The fixed foot of a robot arm, between its carriage and the swing axis. Datum: the foot's underside and the swing axis, in mm.

- Carriage below: M20 threads at (±185, ±185), 12 mm pins at (-130, 196) and (130, -196); room 530 along x.
- Reducer above: its fixed output, 200 across, sits at height 213 with twelve M12 threads on a 160 circle, facing down, the first 15° from +x. A 10 mm pin at (80, 0) clocks it. Its grease drains through an M10 x 1 pipe toward +x, at height 174.
- Four cables, 8 to 20 thick, roll round the axis at radii 128 to 175, between heights 46 and 210.
- A clamp holds their fixed end, 5° from +x: its foot is at height 24, with two M6 screws 160 out in that direction, 19 to either side of it. A shelf under their upper run has three M6 threads at radius 190 and height 174, at -145°, -83° and -21° from +x.
- A connector plate, 312 x 136, closes the front at y = -240, centred at height 84, with six M5 screws at (±147, ±59) and (0, ±59) from its middle.
- An earth lead has an M6 screw inside, at (-80, -134). The gauge for the swing axis's zero has a 5 mm pin seat outside, at height 215, 135° from +x.
- The turning part above starts at height 228.
- A 32 mm stop pin on it sweeps at radius 226, down to height 198. Catch it, at up to 75 kN, 163° either side of its middle place, 60° from +x.
- Tilting moment 6 kN m.
- 300 a year, in oil mist.

Reducer and cables want the same space, so the base is a pot with a pedestal in it. The reducer stands on the pedestal, and the cables roll in the ring-shaped trough round it. The pedestal is hollow from below, which is how the twelve M12 screws are reached.

Such a shape is cast, in ductile iron for stiffness and toughness, with two cores: one for the trough, one for the cellar. The pedestal is 226 across with walls of about 14. The tilting moment stresses it to 6,000,000 / 466,000 = 13 MPa.

The foot is 436 square and 28 thick. Its screws see most when the arm leans over a corner: one then takes about 6000 / 0.52 = 11.5 kN.

A box at the front carries the connector plate's milled face, and on it stands a post for the stop pin. At 75 kN the post is bent to about 70 MPa. The rim ends at height 225, 3 below the turning part. A rib under the pedestal's roof holds the reducer's grease drain.

CAD program (CadQuery, mm):

```python
"""Base."""

import math
import cadquery as cq

J1_HOME = 90  # the arm faces the press
J1_RANGE = (-160, 160)
OVERRUN = 3
LEAD_IN = 0.5
PIN = 5
ZERO_DEPTH = 4
PITCH = {3: 0.5, 4: 0.7, 5: 0.8, 6: 1, 8: 1.25, 10: 1.5, 12: 1.75, 16: 2, 20: 2.5}
TAP_DRILL = {3: 2.5, 4: 3.3, 5: 4.2, 6: 5, 8: 6.8, 10: 8.5, 12: 10.2, 16: 14, 20: 17.5}
CLEAR = {3: 3.4, 4: 4.5, 5: 5.5, 6: 6.6, 8: 9, 10: 11, 12: 13.5, 16: 17.5, 20: 22}
SUNK_HEAD = 13.44  # ISO 10642 M6
SPOT_FACE = {4: 8, 5: 10, 6: 11, 8: 15, 10: 18, 12: 20, 20: 36}


class Holes:
    """A pattern of holes under a face whose z points out of the metal. kind: plain, blind, countersunk, reamed, tapped or tapped through; sink: a counterbore (d, depth); over: metal above the face."""

    def __init__(self, face, spots, d, depth, kind="plain", sink=None, over=0):
        self.face, self.spots, self.d, self.depth = face, spots, d, depth
        self.kind, self.sink, self.over = kind, sink, over


def ring(circle, count, start=0):
    return tuple((circle / 2 * math.cos(a := math.radians(start + 360 * k / count)), circle / 2 * math.sin(a)) for k in range(count))


def corners(x, y, at=(0, 0)):
    return tuple((at[0] + i * x, at[1] + j * y) for i, j in ((1, 1), (-1, 1), (-1, -1), (1, -1)))


def pos(x, y, z):
    return cq.Location((x, y, z))


def turn(angle):
    """A turn about z."""
    return cq.Location((0, 0, 0), (0, 0, 1), angle)


def zero_seat(face):
    """One of the two pin seats that stand in line across a joint at its zero"""
    return Holes(face, ((0, 0),), PIN, ZERO_DEPTH, "reamed", over=3)


UP, DOWN = pos(0, 0, 0), cq.Location((0, 0, 0), (1, 0, 0), 180)
RIGHT = cq.Location((0, 0, 0), (1, 0, 0), 90)
AHEAD = cq.Location((0, 0, 0), (0, 1, 0), 90)


class Reducer:
    def __init__(self, output, out_circle, out_count, out_screw):
        self.output, self.out_circle, self.out_count, self.out_screw = output, out_circle, out_count, out_screw


MAIN = Reducer(output=200, out_circle=160, out_count=12, out_screw=12)
HUB_RECESS, HUB_RELIEF = 6, 8  # the output's spigot in its link; the hollow behind it
STOCK = 3  # on machined faces of castings
DRAFT = 1.5
STOP_D = 32


def stop_angle(radius):
    """From an end of a range to the face that the pin strikes."""
    return OVERRUN + math.degrees(math.asin(STOP_D / 2 / radius))


FOOT_SIDE, FOOT_T, FOOT_R, BASE_D, BASE_H, BASE_WALL, BASE_FLOOR = 436, 28, 34, 412, 225, 14, 24
PEDESTAL_D, PEDESTAL_TOP = 226, 25
BOX_W, BOX_H, BOX_Y, BOX_WINDOW, BOX_MID = 320, 160, -240, (276, 100), 84
J1_Z = 213
J1_FRAME = pos(0, 0, J1_Z)
FOOT_SPOTS, FOOT_DOWEL_SPOTS = corners(185, 185), ((-130, 196), (130, -196))  # a round dowel and a diamond pin
FOOT_HOLES = Holes(pos(0, 0, FOOT_T), FOOT_SPOTS, CLEAR[20], FOOT_T, sink=(SPOT_FACE[20], 2))
FOOT_DOWELS = Holes(DOWN, tuple((x, -y) for x, y in FOOT_DOWEL_SPOTS), 12, 14, "reamed")
CLAMP_ANGLE = 5
CLAMP_R = 160
GUIDE_AT = turn(-83)
GUIDE_TOP = 194
GUIDE_TABS, TAB_R, TAB_W, TAB_DROP, TAB_SCREW_Z = [turn(angle) for angle in (-62, 0, 62)], 190, 24, 30, 174
BASE_GUIDE_HOLES = [Holes(GUIDE_AT * tab * pos(TAB_R + BASE_WALL + 1, 0, TAB_SCREW_Z) * AHEAD, ((0, 0),), CLEAR[6], BASE_WALL + 1, "countersunk", over=1) for tab in GUIDE_TABS]
BASE_EARTH = Holes(pos(-80, -134, BASE_FLOOR + 3) * turn(150), ((0, 0),), 6, BASE_FLOOR + 3, "tapped through", (20, 2))  # its spot face is masked from the paint
CLAMP_TAPS = Holes(turn(CLAMP_ANGLE) * pos(0, 0, BASE_FLOOR), ((CLAMP_R, 19), (CLAMP_R, -19)), 6, BASE_FLOOR, "tapped through")
BOX_FACE = pos(0, BOX_Y, BOX_MID) * RIGHT
PLATE_SPOTS = corners(147, 59) + ((0, 59), (0, -59))
BOX_TAPS = Holes(BOX_FACE, PLATE_SPOTS, 5, 10, "tapped")
J1_ZERO_ANGLE = 45
BASE_ZERO = zero_seat(turn(J1_HOME + J1_ZERO_ANGLE) * pos(BASE_D / 2 - 2, 0, BASE_H - 10) * AHEAD)


def hub_holes(gear, frame, grip, over):
    return Holes(frame * pos(0, 0, -grip) * DOWN, ring(gear.out_circle, gear.out_count, 180 / gear.out_count), CLEAR[gear.out_screw], grip, sink=(SPOT_FACE[gear.out_screw], 0), over=over)


def hub_dowel(gear, frame):
    return Holes(frame, ((gear.out_circle / 2, 0),), gear.out_screw - 2, 12, "reamed")


def relief(gear):
    """The diameter of the cast hollow in the middle of a hub."""
    return gear.out_circle - 3.5 * gear.out_screw


def hub_jacks(frame, thick, spots=ring(relief(MAIN) - 30, 4, 45)):
    """Plugged threads that press the base off its reducer"""
    return Holes(frame * pos(0, 0, -HUB_RELIEF), spots, 10, thick - HUB_RELIEF, "tapped through")


BASE_HUB_HOLES, BASE_HUB_DOWEL, BASE_JACKS = hub_holes(MAIN, J1_FRAME, PEDESTAL_TOP, 4), hub_dowel(MAIN, J1_FRAME), hub_jacks(J1_FRAME, PEDESTAL_TOP + 2)
DRAIN_D = 9
DRAIN_R = 44
DRAIN_Z = 174
DRAIN_RIB = 20
DRAIN_FROM = PEDESTAL_D / 2 + 2
DRAIN_THREAD = (10, 8)
DRAIN_TAP = Holes(pos(DRAIN_FROM, 0, DRAIN_Z) * AHEAD, ((0, 0),), DRAIN_THREAD[0], DRAIN_THREAD[1] + 4, "tapped")
J1_DRAIN = (Holes(pos(BASE_D / 2, 0, DRAIN_Z) * AHEAD, ((0, 0),), 22, BASE_WALL + 1, over=1), Holes(DRAIN_TAP.face, ((0, 0),), DRAIN_D, DRAIN_FROM - DRAIN_R + 3, "blind"), DRAIN_TAP,
            Holes(BASE_JACKS.face, ((DRAIN_R, 0),), DRAIN_D - 1, J1_Z - HUB_RELIEF - DRAIN_Z, "blind"))
LUG_ANGLE = -30
J1_STOP_R, J1_POST = 226, (196, 229, 222)  # the post on the connector box: from, to and top


def rod(d, z0, z1, frame=UP, spots=((0, 0),)):
    """A cylinder along the frame's z."""
    z0, z1 = sorted((z0, z1))
    return cq.Workplane(cq.Plane(frame * pos(0, 0, z0))).pushPoints(spots).circle(d / 2).extrude(z1 - z0)


def cone(d0, z0, d1, z1, frame=UP, spots=((0, 0),)):
    (z0, d0), (z1, d1) = sorted(((z0, d0), (z1, d1)))
    solid = cq.Solid.makeCone(d0 / 2, d1 / 2, z1 - z0)
    return cq.Workplane(cq.Plane(frame * pos(0, 0, z0))).pushPoints(spots).eachpoint(lambda loc: solid.moved(loc), True)


def boss(d, z0, z1, frame=UP, draft=DRAFT):
    """A cast cylinder that narrows from z0 to z1."""
    return cone(d, z0, d - 2 * abs(z1 - z0) * math.tan(math.radians(draft)), z1, frame)


def block(x, y, z, frame=UP):
    """A box between (from, to) on each axis; a single size is centred."""
    x, y, z = (sorted(v) if isinstance(v, tuple) else (-v / 2, v / 2) for v in (x, y, z))
    return cq.Workplane(cq.Plane(frame * pos(x[0], y[0], z[0]))).box(x[1] - x[0], y[1] - y[0], z[1] - z[0], centered=False)


def slab(w, h, r, z0, z1, frame=UP, draft=0):
    """A rounded rectangle from z0 to z1, narrowing that way by the draft."""
    inset = abs(z1 - z0) * math.tan(math.radians(draft))
    plane = cq.Workplane(cq.Plane(frame * pos(0, 0, z0)))
    first = cq.Sketch().rect(w, h).vertices().fillet(r)
    if not draft:
        return plane.placeSketch(first).extrude(z1 - z0)
    last = cq.Sketch().rect(w - 2 * inset, h - 2 * inset).vertices().fillet(r - inset)
    return plane.placeSketch(first, last.moved(pos(0, 0, z1 - z0))).loft(ruled=True)


def turned(outline, frame=UP):
    """Revolves an outline of (diameter, z) about the frame's z."""
    return cq.Workplane(cq.Plane(frame * RIGHT)).polyline([(d / 2, z) for d, z in outline]).close().revolve(360, (0, 0, 0), (0, 1, 0))


def bore(d, mouth, floor, frame=UP):
    """A machined bore with a lead-in at its mouth."""
    way = math.copysign(1, floor - mouth)
    return turned([(0, mouth), (d + 2 * LEAD_IN, mouth), (d, mouth + way * LEAD_IN), (d, floor), (0, floor)], frame)


def drill_depth(holes):
    """A blind thread is drilled three pitches deeper."""
    return holes.depth + (3 * PITCH[holes.d] if holes.kind == "tapped" else 0)


def drilled(body, *patterns):
    for holes in patterns:
        body = body.cut(rod(holes.d, holes.over, -holes.depth, holes.face, holes.spots))
        if holes.kind == "tapped":
            body = body.cut(rod(TAP_DRILL[holes.d], -holes.depth, -drill_depth(holes), holes.face, holes.spots))
        if holes.kind == "blind":
            body = body.cut(cone(holes.d, -holes.depth, 0, -holes.depth - 0.3 * holes.d, holes.face, holes.spots))
        if holes.kind == "countersunk":
            body = body.cut(cone(SUNK_HEAD + 2 * holes.over, holes.over, holes.d, (holes.d - SUNK_HEAD) / 2, holes.face, holes.spots))
        if holes.sink:
            body = body.cut(rod(holes.sink[0], holes.over, -holes.sink[1], holes.face, holes.spots))
    return body


def hub_seat(body, gear, frame, face_d):
    """The face and the H7 recess that take a reducer's output."""
    return body.cut(rod(face_d, HUB_RECESS, HUB_RECESS + 2 * STOCK, frame)).cut(bore(gear.output, HUB_RECESS, 0, frame))


def stop_post():
    """On the connector box, with a flank for each end of J1."""
    (inner, outer, top), at = J1_POST, turn(J1_HOME + LUG_ANGLE + 180)
    spread = math.tan(math.radians(180 - J1_RANGE[1] - stop_angle(J1_STOP_R)))
    points = [(r, s * r * spread) for r, s in ((inner, -1), (outer, -1), (outer, 1), (inner, 1), (inner, -1))]
    plan = cq.Sketch().polygon(points).vertices().fillet(4)
    return cq.Workplane(cq.Plane(at * pos(0, 0, top) * DOWN)).placeSketch(plan).extrude(top - BOX_H + 2, taper=-DRAFT)


def base_skin():
    skin = (
        slab(FOOT_SIDE, FOOT_SIDE, FOOT_R, -STOCK, FOOT_T, draft=DRAFT)
        .union(boss(BASE_D + 6, 0, BASE_H + STOCK, draft=1.1))
        .union(slab(BOX_W + 6, 150, 12, -STOCK, BOX_H, pos(0, BOX_Y - 6 + 75, 0), draft=1.1))
    )
    skin = skin.edges().filter(lambda e: e.geomType() == "CIRCLE" and e.radius() > 200 and abs(e.Center().z - FOOT_T) < 0.01).fillet(6)
    return skin.union(stop_post())


def base_trough():
    """The ring-shaped room in which the harness lies, and the window behind the connector plate."""
    outer, top = BASE_D - 2 * BASE_WALL, BASE_H + STOCK
    room = turned([(PEDESTAL_D + 28, BASE_FLOOR), (outer - 16, BASE_FLOOR), (outer, BASE_FLOOR + 8), (outer, top + 1), (0, top + 1), (0, J1_Z - HUB_RELIEF), (relief(MAIN) - 4, J1_Z - HUB_RELIEF), (relief(MAIN), J1_Z + STOCK), (MAIN.output - 8, J1_Z + STOCK),
                   (MAIN.output - 6, J1_Z + HUB_RECESS + STOCK), (PEDESTAL_D, J1_Z + HUB_RECESS + STOCK), (PEDESTAL_D + 12, BASE_FLOOR + 8)])
    room = room.union(slab(*BOX_WINDOW, 12, 10, -112, BOX_FACE))
    room = room.cut(boss(19, -4, 0, BASE_EARTH.face, draft=5))
    for tab in GUIDE_TABS:
        room = room.cut(block((TAB_R, BASE_D / 2), TAB_W + 6, (GUIDE_TOP - TAB_DROP - 4, GUIDE_TOP), GUIDE_AT * tab))
    return room


def base_cellar():
    """The room under the pedestal, from which the J1 output screws are driven."""
    inner, roof = PEDESTAL_D - 2 * BASE_WALL, J1_Z - PEDESTAL_TOP - 2
    room = turned([(0, -STOCK - 1), (inner + 12, -STOCK - 1), (inner, roof - 6), (inner - 12, roof), (0, roof)])
    return room.cut(slab(2 * DRAIN_R, DRAIN_RIB, 8, roof + 1, DRAIN_Z - 11, pos(2 * DRAIN_R - 14, 0, 0), draft=DRAFT))


def make_base():
    base = (
        base_skin()
        .cut(base_trough())
        .cut(base_cellar())
        .cut(block(600, 600, (-2 * STOCK, 0)))
        .cut(block(600, 600, (BASE_H, BASE_H + 2 * STOCK)))
        .cut(block(600, (BOX_Y - 20, BOX_Y), (0, BASE_H)))
    )
    base = hub_seat(base, MAIN, J1_FRAME, PEDESTAL_D + 20)
    return drilled(base, FOOT_HOLES, FOOT_DOWELS, CLAMP_TAPS, BASE_EARTH, BOX_TAPS, BASE_HUB_HOLES, BASE_HUB_DOWEL, BASE_JACKS, *BASE_GUIDE_HOLES, *J1_DRAIN, BASE_ZERO)


result = make_base()
```
